Rear upper cover of a 75 g toy quadcopter; 200,000 a year. Datum: ground midway between the rotors, y aft, z up.

- Sits on the frame's rim at z 29.4. Screws 1.4 × 4 mm come up at (±19, 49.5) and (±20.5, 0), heads at z 25.3, through 3.3 mm sockets with floors at z 26.2.
- Ring covers lie outside x ±24.2 amidships (±20.9 beyond y ±39) and within 29.35 mm of the rotor axes (±46, ±33).
- The nose ends at a plane through y −17.2, z 29.4, leaning 6.5° aft. Its 8 mm wide tongue reaches 2 mm under this cover.
- Carries a film window, 11.6 × 18.4 × 0.5 mm, centred at y 6.3, z 48.7, falling 9.2° aft. Four LEDs at z 26 light its four symbols.
- A 5.3 mm button at y 34 moves 0.3 mm; its 7.6 mm flange, top at z 39.2, has a flat 3.2 mm ahead of centre. It must neither fall out nor turn.
- Falls of 1 m.

The cover must be light, survive falls and hold a window and a button in line with parts on the board below.

Polypropylene, injection moulded with a 0.7 mm wall, bends instead of cracking. The sides above the flare lean at least 20° and the front edge is open, so the tool opens straight up and down without a side core.

The window lies in a 0.5 mm recess on a low plinth, flush with its rim. Under it a baffle reaches down to z 33 and makes four cells of 3.9 × 6.9 mm, one for each symbol. The LEDs lie far below the window, so a short baffle hardly parts their light: one that ends at z 45.6 shades only 0.4 mm of the 3.9 mm wide cell beside a lit one, and each LED lights all four symbols. The long one keeps an LED's direct light off the neighbouring symbols, since what enters their cells strikes the far walls below the window, and still ends 7 mm above the LEDs. It costs 0.7 g more than the short one. Draft thins its walls from about 1 mm under the window to 0.75 mm at the lower edge, and to 0.55 mm between the cells.

The button runs in a collar with a bore of about 6 mm. The 7.6 mm flange can't pass it, and a key beside the flange's flat stops the button turning.

Four 2.9 mm bosses reach 3.2 mm below the rim into the frame's sockets. They locate the cover and give each screw 3.1 mm of hold, its point included. The front edge needs no screw of its own and holds the nose's tongue down.

The model, in build123d:

```python
"""Top shell."""

from functools import cache
from math import atan2, cos, degrees, radians, sin, sqrt, tan
from build123d import *

ROTOR_X, ROTOR_Y = 46, 33
CORNERS = [(1, -1), (-1, -1), (-1, 1), (1, 1)]  # front left, front right, rear right, rear left
SHELL_WALL = 0.7
BUTTON_WALL = 0.9
DRAFT, RIB_DRAFT, SHUT_OFF = 1, 0.6, 3
GAP = 0.1
SLACK = 0.2
PILOT_D = 1.1
PILOT_DEPTH = 3.8
BOSS_D = 2.9
SPLIT_Z = 29.4  # the frame's rim
RING_R = 33.7
RING_FLOOR_Z = 22.2
WEB_Y, ROOT_BLEND_R = 54.9, 6  # where the rings' roots end, fore and aft, and their blend into the rings
COVER_CUT_R, FLANK_DRAFT = 29.5, 4  # the fuselage's flanks follow the rings
BOSS_SEAT_Z = 26.2
HULL = [  # y, crown height, crease half width, crease height, lean of the side
    (-70, 51.7, 12.6, 50.2, 20), (-55, 52.2, 12.7, 50.7, 20), (-40, 52.5, 12.8, 50.9, 20), (-25, 52.0, 12.8, 50.4, 20),
    (-10, 50.6, 12.8, 48.9, 20), (5, 48.5, 12.5, 46.8, 22), (20, 45.9, 12.1, 44.3, 25), (35, 42.7, 11.6, 41.2, 30),
    (50, 38.6, 10.8, 37.3, 41), (65, 32.7, 9.3, 31.6, 55)]
APRON = [  # y, where the flare leaves the side (x, z), x of its knee
    (-57, 14.3, 35.6, 16.2), (-38, 15.2, 36.6, 18), (-19, 16.8, 37.4, 20.2), (0, 16.2, 37.4, 20.2),
    (19, 15.1, 36.8, 19.2), (38, 13.6, 35.8, 17.6), (57, 11.6, 32.2, 14.6)]
APRON_X, APRON_END_X, APRON_Z = 24, 20.7, 31
CHEEK_X, CHEEK_TOE_IN, CHEEK_Z = 16.6, 3.2, 27.2  # flank at the front rotors' line; its angle in plan; its lower edge
NOSE_Y, NOSE_R, NOSE_TOP_Z, NOSE_KNEE_Z, NOSE_CHIN_Y = -66.7, 9, 51.3, 34, -64.5
NOSE_FACE_X, NOSE_BEVEL, CHEEK_HOLLOW_Y, CHEEK_HOLLOW_Z = 12.6, 24, -62, 47.5
TAIL_Y, TAIL_X, TAIL_CORNER, TAIL_LEAN = 59.3, 10, 32, 14
SEAM_Y, SEAM_LEAN, SEAM_GAP = -17, 6.5, 0.4
BAY_X = 10.8
POCKET_Y = -45
WINDOW_Y, WINDOW_Z, WINDOW_TILT, WINDOW_W, WINDOW_L, WINDOW_T, PLINTH_RIM = 6.3, 48.7, -9.2, 11.6, 18.4, 0.5, 1.3
LIGHT_W, LIGHT_L, BAFFLE_T, BAFFLE_Z = 3.9, 6.9, 0.95, 33  # one cell for each icon, deep enough to keep the other LEDs' direct light off it
BUTTON_Y = 34
BUTTON_Z = 42.9
BUTTON_D = 5.4
BUTTON_PLAY = 0.3
COLLAR_Z = 39.6
FLANGE_FLAT = 3.2
SHELL_SCREWS = [(19, 49.5), (20.5, 0)]
STAND = (Align.CENTER, Align.CENTER, Align.MIN)


def slope(angle):
    return tan(radians(angle))


def polar(r, angle):
    return r * cos(radians(angle)), r * sin(radians(angle))


def on_ring(corner, r, angle, z=0):
    """A place on one ring, its x pointing away from the motor. Angles run from outboard toward the craft's waist."""
    sx, sy = corner
    dx, dy = polar(r, angle)
    turn = degrees(atan2(-sy * sin(radians(angle)), sx * cos(radians(angle))))
    return Location((sx * (ROTOR_X + dx), sy * (ROTOR_Y - dy), z), turn)


def on_rings(r=0, angles=(0,), z=0, corners=CORNERS):
    return [on_ring(corner, r, angle, z) for corner in corners for angle in angles]


def both_sides(points):
    return [(side * x, y) for x, y in points for side in (1, -1)]


def block(x0, x1, y0, y1, z0, z1):
    return Solid.make_box(abs(x1 - x0), abs(y1 - y0), abs(z1 - z0), Plane((min(x0, x1), min(y0, y1), min(z0, z1))))


def rib(x0, x1, y0, y1, root, tip, draft=RIB_DRAFT):
    """A drafted block along z, with the given sizes at its tip."""
    grow = abs(tip - root) * slope(draft)
    with BuildPart() as part:
        with BuildSketch(Plane(((x0 + x1) / 2, (y0 + y1) / 2, root), (1, 0, 0), (0, 0, tip - root))):
            Rectangle(abs(x1 - x0) + 2 * grow, abs(y1 - y0) + 2 * grow)
        extrude(amount=abs(tip - root), taper=draft)
    return part.part


def post(x, y, d, root, tip, draft=RIB_DRAFT):
    """A drafted pin along z, d across at its tip."""
    height, plane = abs(tip - root), Plane((x, y, tip), (1, 0, 0), (0, 0, root - tip))
    return Solid.make_cone(d / 2, d / 2 + height * slope(draft), height, plane) if draft else Solid.make_cylinder(d / 2, height, plane)


def prism(points, plane, start, end):
    """A polygon in the plane, drawn along its normal from start to end."""
    with BuildPart() as part:
        with BuildSketch(plane.offset(start)):
            with BuildLine():
                Polyline(*points, close=True)
            make_face()
        extrude(amount=end - start, dir=plane.z_dir)
    return part.part


def facet(point, heading, rise, inset=0):
    """The plane of a flat face: its outward normal has this heading from +x and this rise above the level."""
    normal = Vector(*polar(cos(radians(rise)), heading), sin(radians(rise)))
    return Plane(Vector(point) - normal * inset, z_dir=normal)


def facets(point, heading, rise, inset=0):
    """The same face on the left and on the right."""
    return [facet(point, heading, rise, inset), facet((-point[0], *point[1:]), 180 - heading, rise, inset)]


def shell_plan(inset=0):
    """The outline that the two upper shells take between the ring covers."""
    wide, narrow = APRON_X - inset, APRON_END_X - inset
    half = [(narrow, -2 * WEB_Y), (narrow, -ROTOR_Y - 6), (wide, 6 - ROTOR_Y), (wide, ROTOR_Y - 6), (narrow, ROTOR_Y + 6), (narrow, 2 * WEB_Y)]
    return prism(half + [(-x, y) for x, y in half[::-1]], Plane.XY, RING_FLOOR_Z - 5, 2 * SPLIT_Z)


def hull(inset):
    """The crowned back and the two leaning sides."""
    low, roof = CHEEK_Z - 2, radians(14)
    with BuildPart() as part:
        for y, crown, x, z, lean in HULL:
            side = radians(lean)
            x -= inset * (cos(roof) - sin(side)) / cos(side + roof)
            z -= inset * (cos(side) - sin(roof)) / cos(side + roof) * (1.06 if y > 30 else 1)
            foot = x + (z - low) * tan(side)
            with BuildSketch(Plane.XZ.offset(-y)):
                with BuildLine():
                    ThreePointArc((-x, z), (0, crown - inset * (1.06 if y > 30 else 1.01)), (x, z))
                    Polyline((x, z), (foot, low), (-foot, low), (-x, z))
                make_face()
        loft()
    return part.part


def apron(inset):
    """The flare by which the fuselage runs into the rings."""
    low, edge, level = CHEEK_Z - 1, APRON_X + 1, APRON_Z - inset
    with BuildPart() as part:
        for y, x, z, knee in APRON:
            x, z, knee = x - 0.85 * inset, z - 0.55 * inset, knee - 0.6 * inset
            with BuildSketch(Plane.XZ.offset(-y)):
                with BuildLine():
                    for side in (1, -1):
                        Bezier((side * x, z), (side * knee, level), (side * edge, level))
                    Line((-x, z), (x, z))
                    Polyline((edge, level), (edge, low), (-edge, low), (-edge, level))
                make_face()
        loft()
        add(shell_plan(inset), mode=Mode.INTERSECT)
        for end in (1, -1):
            split(bisect_by=facet((0, end * WEB_Y, SPLIT_Z), end * 90, 3, inset), keep=Keep.BOTTOM)
    return part.part


def root_blends(end):
    """The hollow curves in which the flare's front (-1) or rear (1) edge runs out to the ring covers."""
    x, y = ROTOR_X - sqrt((RING_R + ROOT_BLEND_R) ** 2 - (WEB_Y + ROOT_BLEND_R - ROTOR_Y) ** 2), WEB_Y + ROOT_BLEND_R - GAP / 2
    root = WEB_Y - (SHELL_WALL if end > 0 else SHELL_WALL / 2)  # inside the flare's end wall, which stands further in at the tail
    with BuildPart() as part:
        for side in (1, -1):
            add(block(side * (x - 0.5), side * APRON_END_X, end * root, end * y, SPLIT_Z, APRON_Z - GAP))
            add(post(side * x, end * y, 2 * ROOT_BLEND_R, APRON_Z, SPLIT_Z, SHUT_OFF), mode=Mode.SUBTRACT)
    return part.part


def nose_round(inset):
    """What is cut from the cheeks' fronts: their round profile and its bevel."""
    r, front, top = NOSE_R - inset, NOSE_Y + inset, NOSE_TOP_Z - inset
    face, back, low = NOSE_FACE_X - 0.65 * inset, NOSE_Y + NOSE_R, CHEEK_Z - 12
    lean = (top - r - NOSE_KNEE_Z) * slope(SHUT_OFF)
    chin = front + (NOSE_KNEE_Z - low) * (NOSE_CHIN_Y - NOSE_Y) / (NOSE_KNEE_Z - CHEEK_Z)
    with BuildPart() as kept:
        for x, less in ((-face - 3.4, 3.4 / slope(NOSE_BEVEL)), (-face, 0), (face, 0), (face + 3.4, 3.4 / slope(NOSE_BEVEL))):
            with BuildSketch(Plane.YZ.offset(x)):
                with BuildLine():
                    RadiusArc((front + less + lean, top - r), (back + lean, top - less), r - less)
                    Polyline((back + lean, top - less), (POCKET_Y, top - less), (POCKET_Y, low), (chin + less, low),
                             (front + less, NOSE_KNEE_Z), (front + less + lean, top - r))
                make_face()
        loft(ruled=True)
    with BuildPart() as part:
        add(block(-APRON_X, APRON_X, 2 * NOSE_Y, back, low + 1, 2 * SPLIT_Z))
        add(kept.part, mode=Mode.SUBTRACT)
    return part.part


@cache
def skin(inset=0):
    """The whole upper fuselage as a full body, reaching below the rim; with an inset, the room inside it."""
    flank_x = CHEEK_X - inset
    lean, toe = slope(FLANK_DRAFT), slope(CHEEK_TOE_IN)
    with BuildPart() as flank:
        add(block(BAY_X, 2 * APRON_X, 2 * NOSE_Y, -ROTOR_Y, CHEEK_Z - 3, 2 * SPLIT_Z))
        split(bisect_by=Plane((flank_x, -ROTOR_Y, SPLIT_Z), z_dir=(1, -toe, lean)), keep=Keep.TOP)
    with BuildPart() as part:
        add(hull(inset))
        add([flank.part, flank.part.mirror(Plane.YZ)], mode=Mode.SUBTRACT)
        if inset < SHELL_WALL:
            add(nose_round(inset), mode=Mode.SUBTRACT)
        else:
            for face in (facet((0, CHEEK_HOLLOW_Y, SPLIT_Z), -90, DRAFT), facet((0, CHEEK_HOLLOW_Y, CHEEK_HOLLOW_Z), -90, 45),
                         *facets((NOSE_FACE_X, NOSE_CHIN_Y, CHEEK_Z), -NOSE_BEVEL, RIB_DRAFT, inset)):
                split(bisect_by=face, keep=Keep.BOTTOM)
        add(apron(inset))
        with Locations(*on_rings()):
            add(post(0, 0, 2 * (COVER_CUT_R + GAP + inset - 6 * lean), 2 * SPLIT_Z, SPLIT_Z - 6, FLANK_DRAFT), mode=Mode.SUBTRACT)
        split(bisect_by=facet((0, TAIL_Y, SPLIT_Z), 90, TAIL_LEAN, inset), keep=Keep.BOTTOM)
        corners = [block(side * TAIL_X / 2, side * 2 * APRON_X, WEB_Y - inset - 0.4, 2 * TAIL_Y, 0, 2 * SPLIT_Z).split(face, Keep.TOP)
                   for side, face in zip((1, -1), facets((TAIL_X, TAIL_Y, SPLIT_Z), 90 - TAIL_CORNER, TAIL_LEAN, inset))]
        add(corners, mode=Mode.SUBTRACT)
    return part.part


def seam(shift):
    """The plane between nose and top shell; its normal points aft."""
    return facet((0, SEAM_Y + shift, SPLIT_Z), 90, -SEAM_LEAN)


def window_plane():
    return Plane((0, WINDOW_Y, WINDOW_Z), (1, 0, 0), (0, -sin(radians(WINDOW_TILT)), cos(radians(WINDOW_TILT))))


def icon_cells():
    return [(sx * (LIGHT_W + BAFFLE_T) / 2, WINDOW_Y + sy * (LIGHT_L + BAFFLE_T) / 2) for sx, sy in CORNERS]


def shell_bosses(places):
    with BuildPart() as part:
        add([post(x, y, BOSS_D, APRON_Z + 3, BOSS_SEAT_Z) for x, y in places])
        add(skin(SHELL_WALL / 2), mode=Mode.INTERSECT)
        with Locations(*[(x, y, BOSS_SEAT_Z) for x, y in places]):
            Cylinder(PILOT_D / 2, PILOT_DEPTH, align=STAND, mode=Mode.SUBTRACT)
    return part.part


@cache
def make_top_shell():
    collar_d, key_y = BUTTON_D + 2 * BUTTON_PLAY, BUTTON_Y - FLANGE_FLAT - BUTTON_PLAY
    with BuildPart() as inside:
        # Light baffle under the window, and the button's collar and key with their lead-ins
        half_w, half_l = LIGHT_W + 1.5 * BAFFLE_T, LIGHT_L + 1.5 * BAFFLE_T
        add(rib(-half_w, half_w, WINDOW_Y - half_l, WINDOW_Y + half_l, WINDOW_Z + 3, BAFFLE_Z))
        add(post(0, BUTTON_Y, collar_d + 2 * BUTTON_WALL, BUTTON_Z + 2, COLLAR_Z))
        key = rib(-2, 2, key_y - SHELL_WALL, key_y, BUTTON_Z + 2, COLLAR_Z - 2)
        add(key.split(facet((0, key_y, COLLAR_Z - 1.4), 90, -30), Keep.BOTTOM))
        add(skin(SHELL_WALL / 2), mode=Mode.INTERSECT)
    with BuildPart() as shell:
        add(skin())
        with BuildSketch(window_plane()):
            RectangleRounded(WINDOW_W + 2 * PLINTH_RIM, WINDOW_L + 2 * PLINTH_RIM, 1.6)
        with BuildSketch(window_plane().offset(-1.2)):
            RectangleRounded(WINDOW_W + 2 * PLINTH_RIM + 1.6, WINDOW_L + 2 * PLINTH_RIM + 1.6, 2.4)
        loft(ruled=True)
        add(skin(SHELL_WALL), mode=Mode.SUBTRACT)
        split(bisect_by=Plane.XY.offset(SPLIT_Z), keep=Keep.TOP)
        split(bisect_by=seam(SEAM_GAP / 2), keep=Keep.TOP)
        add(inside.part)
        add([root_blends(1), shell_bosses(both_sides(SHELL_SCREWS))])
        with BuildSketch(window_plane().offset(-WINDOW_T)):
            RectangleRounded(WINDOW_W + 3 * GAP, WINDOW_L + 3 * GAP, 0.6)
        extrude(amount=2, taper=-12, mode=Mode.SUBTRACT)
        add([rib(x - LIGHT_W / 2, x + LIGHT_W / 2, y - LIGHT_L / 2, y + LIGHT_L / 2, BAFFLE_Z - 1, WINDOW_Z + 3) for x, y in icon_cells()], mode=Mode.SUBTRACT)
        add(post(0, BUTTON_Y, collar_d - GAP, COLLAR_Z - 2, BUTTON_Z + 2), mode=Mode.SUBTRACT)
        add(post(0, BUTTON_Y, collar_d - SLACK, COLLAR_Z, COLLAR_Z + 0.7, 30), mode=Mode.SUBTRACT)
    return shell.part


result = make_top_shell()
```
